- Closes the top of a portable tying machine against lint, and carries its handle and controls.
- Datum: middle of the housing joint, 1.2 behind its front; (x right, y back, z up), mm. The joint is 220 x 209.
- Housing: M5 at (-88,114,0) and (92,114,0), with 8 mm locating sleeves standing 4 high.
- Handle: M6 at (0,24,72) and (0,160,94); lifting load 200 N.
- Motor inside: 52 diameter, axis y 160, z 46, from x -30 to 65.
- Right side: 12 mm crank hub at y 64, z 51; 7 mm speed control at y 90, z 54; 12 mm fuse holder at y 50, z 37.
- Rear: M16 gland at x -62, z 18.
- Switch: (82.5,50,74). Circuit board, 70 x 46: (10,72,56).
- Hinge screws, M3: hood (-50,10,51.5), (-2,10,51.5); flap (27.75,7,6), (55,7,6).
- Front: opening for a lamp under the hood, x -60 to 8, z 5 to 51.5.
- Cable-tie mounts, M3: (-55,112,61), (45,30,61), (65,98,61).
- Left side: access to board and motor, closed by a lid on two M4 screws at y 44 and 192, z 34.4.
- 300 a year; tooling below 5,000 euros.

Roof, motor hump and some twenty bosses are best made in one piece. A sand casting in A356 does that with a pattern and core; a die-casting tool would break the 5,000 euro limit. Joint, seats and holes are milled afterwards.

Most walls are 4 mm. The sides lean 4 degrees and the ends 1.5, so the pattern draws. Round the motor the roof rises to a hump of 36.5 mm radius, which leaves 6.5 mm of air round the motor.

The whole machine hangs from this cover. Its two M5 screws stand in columns joined to the side walls, with their heads seated 65.5 mm above the joint, in shallow recesses of the roof. The lift passes from the handle through the roof into them. The grip's middle lies 22 mm ahead of the screws, so the joint bears at its rear edge, 93 mm behind them, and each screw takes 100 x (1 + 22 / 93) = 124 N, which is little for an M5.

The sleeves enter bores 4.5 mm deep and fix the cover sideways, so a 13 mm hole clears the crank hub by 0.5 mm all round. On the left, windows of 44 x 42 and 56 x 42 mm open to board and motor.

The model, in build123d:

```python
"""Cover. The housing joint, z = 0 in the brief, lies at z = 158 here; x and y are the same."""

from functools import cache
from math import acos, atan2, cos, degrees, dist, radians, sin, tan
from build123d import *

COVER_WALL = 4
SEAM_Z, TOP_Z = 158, 226
BACK_Y = 207
DRAFT = 1.1  # degrees, on bosses, columns and pads
PANEL_X, SHOULDER_X, SIDE_X = 74, 92, 109  # half widths of the three steps
SHOULDER_Y = 3
SIDE_Y = 29
SIDE_LEAN, END_LEAN, CORNER_R, BEAD, BEAD_H = 4, 1.5, 6, 1.5, 1.5
BLEND, BOSS_BLEND = 3, 2.5  # in the castings' inside corners
SIDE_STEP, SHOULDER_STEP, PANEL_STEP = (SIDE_X, SIDE_Y, TOP_Z - 1, CORNER_R, 13), (SHOULDER_X, SHOULDER_Y, TOP_Z, 17, 13), (PANEL_X + 0.5, 0, TOP_Z + 1.5, 4, 15)
HUMP_R, HUMP_X, HUMP_STEPS, HUMP_RISE = 36.5, (-92, 90), (-85, -63), 2.5
LID_DEPTH = 9
LID_SILL_Z = SEAM_Z + 4.5
LID_WALL, LID_SCREWS, LID_WINDOWS, LID_WINDOW_Z = 6, [(44, 30), (192, 30)], [(54, 98), (126, 182)], (170, 212)
COVER_SCREWS, COVER_SEAT_Z = [(-88, 114), (92, 114)], 223.5  # the right one clears a gear at x 76 to 84
SLEEVE_D, SLEEVE_L = 8, 8  # locating sleeves round the cover screws
HANDLE_FEET, HANDLE_BOSSES = [(24, 230), (160, 252)], [(33, 24, 3), (29, 25, 8)]  # bosses: width, depth, flare
SWITCH_AT = (82.5, 50)
SWITCH_SIZE = (33, 38)
SWITCH_Z = 232
SWITCH_SCREWS = [(71, 36), (94, 64)]
KNOB_AT, KNOB_X, FUSE_AT, FUSE_SEAT_X = (90, 212), 106.5, (50, 195), 106
SWITCH_WELL = (SWITCH_AT[0] - 9, SWITCH_AT[0] + 9, SWITCH_AT[1] - 8, SWITCH_AT[1] + 8)
FUSE_THREAD, FUSE_SEAT_D = 12, 17
KNOB_SEAT_X = (98.5, 102)  # the wall that the potentiometer clamps
GLAND_AT = (-62, 176)
GLAND_SEAT_Y = BACK_Y + 2
TIE_POSTS, TIE_Z = [(-55, 112), (45, 30), (65, 98)], 219
BOARD_AT = (10, 72)
BOARD_Z = 214
BOARD_HOLES = [(u, v) for u in (-31, 31) for v in (-19, 19)]
HOOD_KNUCKLES = [-54, -46, -32, -18.5, -4.5, 4]
HOOD_SCREWS = [(-50, 10), (-2, 10)]
WINDOW_X, WINDOW_Z = (-60, 8), (163, 209.5)
FLAP_X = (17, 63)
FLAP_PAD_Y = 7
FLAP_PAD_Z = 170
FLAP_SCREWS = [(27.75, 164), (55, 164)]
MOTOR_AT = (160, 204)
CRANK_AT = (64, 209)
X, Y, Z = (1, 0, 0), (0, 1, 0), (0, 0, 1)
LEFT = (-1, 0, 0)


def polar(r, angle, about=(0, 0)):
    return about[0] + r * cos(radians(angle)), about[1] + r * sin(radians(angle))


def heading(a, b):
    return degrees(atan2(b[1] - a[1], b[0] - a[0]))


def off(point, du, dv):
    return point[0] + du, point[1] + dv


def outline(*corners):
    """A closed sketch through corners (u, v) or (u, v, radius)."""
    turns = []
    for before, here, after in zip(corners[-1:] + corners[:-1], corners, corners[1:] + corners[:1]):
        p = Vector(*here[:2])
        if len(here) < 3 or here[2] <= 0:
            turns.append([p])
            continue
        a, b = (Vector(*before[:2]) - p).normalized(), (Vector(*after[:2]) - p).normalized()
        half = acos(a.dot(b)) / 2
        leg = here[2] / tan(half)
        turns.append([p + a * leg, p + (a + b).normalized() * here[2] * (1 / sin(half) - 1), p + b * leg])
    with BuildSketch() as sketch:
        with BuildLine():
            for turn, following in zip(turns, turns[1:] + turns[:1]):
                if len(turn) == 3:
                    ThreePointArc(*turn)
                if (turn[-1] - following[0]).length > 1e-6:
                    Line(turn[-1], following[0])
        make_face()
    return sketch.sketch


def web(*chains):
    """An outline of round ends (u, v, radius), each joined to the next of its chain by their tangents."""
    with BuildSketch() as sketch:
        for chain in chains:
            for a, b in zip(chain, chain[1:]):
                way, flank = heading(a, b), degrees(acos((a[2] - b[2]) / dist(a[:2], b[:2])))
                ends = [polar(a[2], way + flank, a), polar(a[2], way - flank, a), polar(b[2], way - flank, b), polar(b[2], way + flank, b)]
                with BuildLine():
                    ThreePointArc(ends[0], polar(-a[2], way, a), ends[1])
                    Line(ends[1], ends[2])
                    ThreePointArc(ends[2], polar(b[2], way, b), ends[3])
                    Line(ends[3], ends[0])
                make_face()
    return sketch.sketch


def oblong(u0, u1, v0, v1, r=0):
    return outline((u0, v0, r), (u1, v0, r), (u1, v1, r), (u0, v1, r))


def pad(profile, axis, start, end, mode=Mode.ADD):
    """Extrudes a sketch along an axis; its figures are (y, z) along X, (x, z) along Y and (x, y) along Z."""
    plane = {X: Plane.YZ.offset(start), Y: Plane.XZ.offset(-start), Z: Plane.XY.offset(start)}[axis]
    extrude(plane * profile, amount=end - start, dir=axis, mode=mode)


def pocket(profile, axis, start, end):
    pad(profile, axis, start, end, Mode.SUBTRACT)


def bosses(d, places, axis, start, end, mode=Mode.ADD):
    with BuildSketch() as sketch:
        with Locations(*[tuple(place[:2]) for place in places]):
            Circle(d / 2)
    pad(sketch.sketch, axis, start, end, mode)


def spin(*corners, place=Location(), mode=Mode.ADD):
    """Revolves corners (r, z) about the z axis of a place."""
    plane = Plane(place)
    revolve(place * (Plane.XZ * outline(*corners)), Axis(plane.origin, plane.z_dir), mode=mode)


def join(part, feature, radius=BLEND, mode=Mode.ADD):
    """Adds a feature to a casting, or cuts it, and rounds the edges where the two meet."""
    add(feature, mode=mode)
    fillet(part.edges(Select.NEW), radius)


def at(x, y, z, way=Z, turn=0):
    """A place whose z axis points along way."""
    across = Y if way in (X, LEFT) else Z if way[0] and way[1] else X
    return Plane((x, y, z), x_dir=across, z_dir=way).location * Rot(0, 0, turn)


def step_corners(grow=0):
    """The right half of the joint between housing and cover, from front to rear."""
    panel, shoulder, side = PANEL_X + grow / 2, SHOULDER_X + grow, SIDE_X + grow
    return [(panel - 1.3, -grow, 4), (panel + 1, SHOULDER_Y - grow, BLEND), (shoulder, SHOULDER_Y - grow, 15.4 + grow / 2), (shoulder, SIDE_Y - grow, BLEND),
            (side, SIDE_Y - grow, CORNER_R + grow), (side, BACK_Y + grow, CORNER_R + grow)]


def to_left(corners):
    return [(-x, *rest) for x, *rest in reversed(corners)]


def step_plan(grow=0):
    return outline(*step_corners(grow), *to_left(step_corners(grow)))


def rounded_block(profile, start, end, top=0, bottom=0, axis=Z):
    """top and bottom: the radii of the edges at its end and at its start."""
    with BuildPart() as block:
        pad(profile, axis, start, end)
        for radius, face in ((top, -1), (bottom, 0)):
            if radius:
                fillet(block.faces().sort_by(Axis((0, 0, 0), axis))[face].edges(), radius)
    return block.part


def drafted(profile, root, tip, angle=DRAFT, radius=0):
    """A block that narrows from the height root to the height tip, where its edges may be round."""
    with BuildPart() as block:
        pad(profile, Z, *sorted((root, tip)))
        draft(block.faces().filter_by(lambda f: abs(f.normal_at().Z) < 0.5), Plane((0, 0, root), z_dir=(0, 0, tip - root)), angle)
        if radius:
            fillet(block.faces().sort_by(Axis.Z)[-1 if tip > root else 0].edges(), radius)
    return block.part


def wall_boss(d, place, axis, root, face):
    """On a casting's outer wall, from root to face along an axis. It runs out to the joint, so that the pattern draws."""
    (u, z), way = place, 1 if face > root else -1
    tip = z + (d if z > SEAM_Z else -d)
    lean = [(face + way * (abs(z - SEAM_Z) - abs(level - SEAM_Z)) * tan(radians(DRAFT)), level) for level in (SEAM_Z, tip)]
    with BuildPart() as boss:
        pad(web([(u, z, d / 2), (u, SEAM_Z, d / 2 + 0.05 * abs(z - SEAM_Z))]), axis, *sorted((root, face + 3 * way)))
        pad(outline((root, SEAM_Z), *lean, (root, tip)), Y if axis == X else X, -300, 300, Mode.INTERSECT)
    return boss.part


def cover_step(half, front, top, side_r, brow_r, inset=0):
    """One step of the cover: leaning walls and rounded edges; with inset, the room inside it."""
    z0, z1 = SEAM_Z - 2, top - inset
    lean_x, lean_y = ((z1 - z0) * tan(radians(a)) for a in (SIDE_LEAN, END_LEAN))
    x, y0, y1 = half - inset, front + inset, BACK_Y - inset
    with BuildPart() as step:
        pad(outline((-x, z0), (x, z0), (x - lean_x, z1), (lean_x - x, z1)), Y, y0, y1)
        pad(outline((y0, z0), (y1, z0), (y1 - lean_y, z1), (y0 + lean_y, z1)), X, -x, x, Mode.INTERSECT)
        if side_r > brow_r:
            fillet(step.edges().filter_by(lambda e: z0 + 1 < e.center().Z < z1 - 1), side_r - inset)
            fillet(step.faces().sort_by(Axis.Z)[-1].edges(), brow_r - inset)
        else:
            fillet(step.edges().group_by(Axis.Z)[-1].filter_by(Axis.X), brow_r - inset)
            sides = step.faces().sort_by(Axis.X)
            fillet([e for e in sides[0].edges() + sides[-1].edges() if e.center().Z > z0 + 1], max(side_r - inset, BLEND))
    return step.part


def before_hump(step, keep=Keep.TOP):
    with BuildPart() as half:
        split(step, Plane.XZ.offset(-MOTOR_AT[0]), keep)
    return half.part


def hump(*corners):
    """Turned about the motor's axis; corners are (r, x)."""
    with BuildPart() as barrel:
        spin(*corners, place=at(0, *MOTOR_AT, X, -90))
    return barrel.part


def switch_plan(grow=0):
    corners = [(-1, -1, 3), (1, -1, 18), (1, 1, 3), (-1, 1, 3)]
    return outline(*[(*off(SWITCH_AT, u * (SWITCH_SIZE[0] / 2 + grow), v * (SWITCH_SIZE[1] / 2 + grow)), r + grow) for u, v, r in corners])


def handle_boss(y, top, width, depth, flare):
    with BuildPart() as boss:
        for z, grow in ((TOP_Z - 8, flare), (top, 0)):
            with BuildSketch(Plane.XY.offset(z)):
                with Locations((0, y)):
                    RectangleRounded(width + 2 * grow, depth + 2 * grow, 4 + grow)
        loft(ruled=True)
    return boss.part


LID_PLACE = Pos(LID_DEPTH - SIDE_X + (LID_SILL_Z - SEAM_Z + 2) * tan(radians(SIDE_LEAN)), 0, LID_SILL_Z) * Rot(0, SIDE_LEAN, 0)
BOARD_SCREWS = [off(BOARD_AT, *hole) for hole in BOARD_HOLES]


def cover_bead():
    with BuildPart() as bead:
        pad(step_plan(BEAD), Z, SEAM_Z, SEAM_Z + BEAD_H)
        add(drafted(step_plan(BEAD), SEAM_Z + BEAD_H, SEAM_Z + BEAD_H + 3, 40))
        fillet(bead.edges().filter_by_position(Axis.Z, SEAM_Z + BEAD_H - 0.01, SEAM_Z + BEAD_H + 0.01), 2)
    return bead.part


@cache
def cover_outside():
    (left, right), small = HUMP_X, HUMP_R - 2 * HUMP_RISE
    risers = [(small + (k + up) * HUMP_RISE, x + up * HUMP_RISE, BLEND) for k, x in enumerate(HUMP_STEPS) for up in (0, 1)]
    with BuildPart() as form:
        add(before_hump(cover_step(*SHOULDER_STEP)))
        for step in (PANEL_STEP, SIDE_STEP):
            join(form, before_hump(cover_step(*step)))
        join(form, drafted(switch_plan(1), TOP_Z - 16, SWITCH_Z), BOSS_BLEND)
        add(before_hump(cover_step(*SIDE_STEP), Keep.BOTTOM))
        join(form, hump((0, left - 1), (small, left, 5), *risers, (HUMP_R, right, 8), (0, right + 1)), BOSS_BLEND)
        for foot, boss in zip(HANDLE_FEET, HANDLE_BOSSES):
            join(form, handle_boss(*foot, *boss), BOSS_BLEND)
        pocket(oblong(-120, 120, -10, 220), Z, 140, SEAM_Z)
        for d, place, face in ((24, KNOB_AT, KNOB_X - 1), (18, CRANK_AT, 107), (16, FUSE_AT, FUSE_SEAT_X + 1.7)):
            add(wall_boss(d, place, X, 90, face))
        join(form, wall_boss(28, GLAND_AT, Y, 190, GLAND_SEAT_Y + 1.5))
        add(cover_bead())
    return form.part


def post(d, place, end, root):
    """A cast boss, with draft and a blend where it meets the wall at the height root."""
    foot, way = d / 2 + abs(root - end) * tan(radians(3)), 1 if root > end else -1
    with BuildPart() as boss:
        spin((0, end), (d / 2, end), (foot, root, BOSS_BLEND), (foot + BLEND, root), (foot + BLEND, root + way), (0, root + way), place=Pos(*place))
    return boss.part


@cache
def cover_room():
    ceiling, shift = TOP_Z - COVER_WALL, (LID_DEPTH + LID_WALL - COVER_WALL) / 2
    left, right, r = HUMP_X[0] + COVER_WALL + 3, HUMP_X[1] - COVER_WALL, HUMP_R - COVER_WALL
    small, (x, y), (handle_y, handle_z) = r - 2 * HUMP_RISE, SWITCH_AT, HANDLE_FEET[0]
    with BuildPart() as room:
        add(Pos(shift, 0, 0) * cover_step(SIDE_X - shift, *SIDE_STEP[1:], COVER_WALL))
        add(before_hump(cover_step(*SHOULDER_STEP, COVER_WALL)))
        # Columns for the cover screws, and the seat of the potentiometer
        for (u, v), wall in zip(COVER_SCREWS, (-SIDE_X, SIDE_X)):
            join(room, drafted(web([(u, v, 7.2), (wall, v, 7.2)]), TOP_Z, SEAM_Z - 3), BOSS_BLEND, Mode.SUBTRACT)
        join(room, rounded_block(oblong(KNOB_SEAT_X[0], SIDE_X, KNOB_AT[0] - 11, KNOB_AT[0] + 11, BLEND), KNOB_AT[1] - 11, TOP_Z, bottom=BOSS_BLEND), 4, Mode.SUBTRACT)
        # Pads for the hinges of flap and hood
        join(room, rounded_block(oblong(FLAP_X[0] + 2, FLAP_X[1] + 4, 0, FLAP_PAD_Y + 2, BLEND), SEAM_Z - 6, FLAP_PAD_Z, top=BOSS_BLEND), BOSS_BLEND, Mode.SUBTRACT)
        join(room, drafted(oblong(HOOD_KNUCKLES[0] - 1, HOOD_KNUCKLES[-1] + 1, -5, 15.5, BLEND), TOP_Z, WINDOW_Z[1] - 2, radius=1), BOSS_BLEND, Mode.SUBTRACT)
        add(hump((0, left - 1), (small, left, BLEND), (small, HUMP_STEPS[1], BLEND), (r, HUMP_STEPS[1] + 6, BLEND), (r, right, 4), (0, right + 1)))
        add(drafted(oblong(x - 13, x + 13, y - 10.5, y + 10.5, 4), TOP_Z - 8, SWITCH_Z - 3, 2, BOSS_BLEND))
        for d, places, z in ((8, BOARD_SCREWS, BOARD_Z), (8, TIE_POSTS, TIE_Z), (16, [(0, handle_y)], handle_z - 12)):
            add([post(d, place, z, ceiling) for place in places], mode=Mode.SUBTRACT)
    return room.part


def lid_side():
    """All that lies beyond the lid's seat and above its sill."""
    with BuildPart() as side:
        pad(oblong(0, BACK_Y + 10, 0, 80), X, -2 * LID_DEPTH, 0)
    return LID_PLACE * side.part


@cache
def make_cover():
    with BuildPart() as cover:
        add(cover_outside())
        add(cover_room(), mode=Mode.SUBTRACT)
        with BuildPart(mode=Mode.SUBTRACT):
            # Seat of the side lid, with the windows to board and motor behind it
            add(lid_side())
            for span in LID_WINDOWS:
                pad(oblong(*span, *LID_WINDOW_Z, 6), X, -SIDE_X, -86)
            with Locations(*[LID_PLACE * at(0, *place, X) for place in LID_SCREWS]):
                Cylinder(2, 2 * LID_WALL + 2)
            # Front and top
            pad(oblong(FLAP_X[0], FLAP_X[1] + 6, FLAP_PAD_Y, FLAP_PAD_Y + 10, 4), Z, SEAM_Z, FLAP_PAD_Z + 1)
            bosses(3, FLAP_SCREWS, Y, -5, FLAP_PAD_Y)
            pad(oblong(*WINDOW_X, *WINDOW_Z, 3), Y, -5, 16)
            bosses(3, HOOD_SCREWS, Z, WINDOW_Z[1], WINDOW_Z[1] + 8)
            pad(oblong(*SWITCH_WELL, 4), Z, TOP_Z - COVER_WALL, SWITCH_Z)
            bosses(3, SWITCH_SCREWS, Z, SWITCH_Z - 7, SWITCH_Z)
            for d, start, end in ((5.5, SEAM_Z, TOP_Z), (SLEEVE_D, SEAM_Z, SEAM_Z + SLEEVE_L / 2 + 0.5), (10, COVER_SEAT_Z, TOP_Z)):
                bosses(d, COVER_SCREWS, Z, start, end)
            for y, top in HANDLE_FEET:
                bosses(6.6, [(0, y)], Z, 215, top)
                bosses(11, [(0, y)], Z, 215, top - 10)
            # Electrics
            bosses(3, BOARD_SCREWS, Z, BOARD_Z, BOARD_Z + 6)
            bosses(3, TIE_POSTS, Z, TIE_Z, TIE_Z + 5.2)
            for d, place, start in ((13, CRANK_AT, 90), (7.2, KNOB_AT, 90), (15, KNOB_AT, KNOB_SEAT_X[1]), (FUSE_THREAD, FUSE_AT, 90), (FUSE_SEAT_D, FUSE_AT, FUSE_SEAT_X)):
                bosses(d, [place], X, start, SIDE_X + 1)
            for d, start in ((16, 190), (24, GLAND_SEAT_Y)):
                bosses(d, [GLAND_AT], Y, start, 220)
    return cover.part


result = make_cover()
```
